A gloved hand pulls this knob outward by 4 mm against 28 N, then swings a valve's lever with up to 100 N. The lever is bare steel and can be at 93 °C, so the grip should stay comfortable to hold.

The grip is fixed on a brass insert, 14 mm in diameter and 25 long, with 1 mm chamfers. With the grip's centre as zero and the lever's side positive, the insert runs from +13 to -12. It is knurled outside and has a groove, 11 mm in diameter and 3 wide, centred at -7. The 10.04 mm lever slides in from the positive side.

Pipe clamps pass 22 mm from the lever's centre line, so stay well inside that. Knocks of 150 N can come from any side. We make 2,000 a year.

Phenolic insulates, keeps its shape at 93 °C and can be compression moulded straight round the brass, so the insert needs no separate fixing. The resin fills the 11 mm groove and closes over both ends, which holds the insert against the pull; its knurl, moulded into the resin, keeps it from turning.

A ball suits a hand that both pulls and swings. At 32 mm it leaves 1.7 mm of resin at the thinnest place, over the edge of the insert's mouth; that is the spot to watch in a brittle material.

Round the middle runs a 3 mm band, 33 mm across, with 90 ribs 0.4 deep for grip. The mould parts in this band, where its line hardly shows, and the ribs run along the mould's opening so they release. Even there the knob is 5.5 mm clear of the clamps. A 10.4 mm mouth lets the lever through without rubbing on the resin.

The part in build123d (millimetres):

```python
"""Knob."""

from build123d import *

LEAD_IN = 1
KNOB_D, KNOB_MOUTH_D = 32, 10.4
RIBS, RIB_D, RIB_W, RIB_DEPTH = 90, 33, 3, 0.4
INSERT_Z, INSERT_D, INSERT_LEN = 13, 14, 25
WAIST_D, WAIST_W, WAIST_DROP = 11, 3, 20  # keys the insert in the knob
UP = (Align.CENTER, Align.CENTER, Align.MIN)
DOWN = (Align.CENTER, Align.CENTER, Align.MAX)


def rims(part, *places):
    """The circular edges round Z at each (diameter, height)."""
    circles = part.edges().filter_by(GeomType.CIRCLE)
    return [e for e in circles for d, z in places if abs(e.radius - d / 2) < 0.01 and (e.arc_center - Vector(0, 0, z)).length < 0.01]


def insert_outside():
    with BuildPart(mode=Mode.PRIVATE) as plug:
        Cylinder(INSERT_D / 2, INSERT_LEN, align=DOWN)
        chamfer(rims(plug, (INSERT_D, 0), (INSERT_D, -INSERT_LEN)), LEAD_IN)
        with BuildSketch(Plane.XY.offset(-WAIST_DROP)):
            Circle(INSERT_D)
            Circle(WAIST_D / 2, mode=Mode.SUBTRACT)
        extrude(amount=WAIST_W / 2, both=True, mode=Mode.SUBTRACT)
    return plug.part


def knurl(d, depth, ribs):
    """The corners of a straight knurl's outline."""
    return [Vector(d / 2 - i % 2 * depth, 0).rotate(Axis.Z, 180 * i / ribs) for i in range(2 * ribs)]


def knob_outside():
    with BuildPart(mode=Mode.PRIVATE) as ball:
        Sphere(KNOB_D / 2)
        with BuildSketch():  # ribbed band
            Polygon(*knurl(RIB_D, RIB_DEPTH, RIBS), align=None)
        extrude(amount=RIB_W / 2, both=True)
    return ball.part


with BuildPart() as knob:
    add(knob_outside())
    with Locations((0, 0, INSERT_Z)):
        add(insert_outside(), mode=Mode.SUBTRACT)
        Cylinder(KNOB_MOUTH_D / 2, KNOB_D, align=UP, mode=Mode.SUBTRACT)

result = knob.part
```
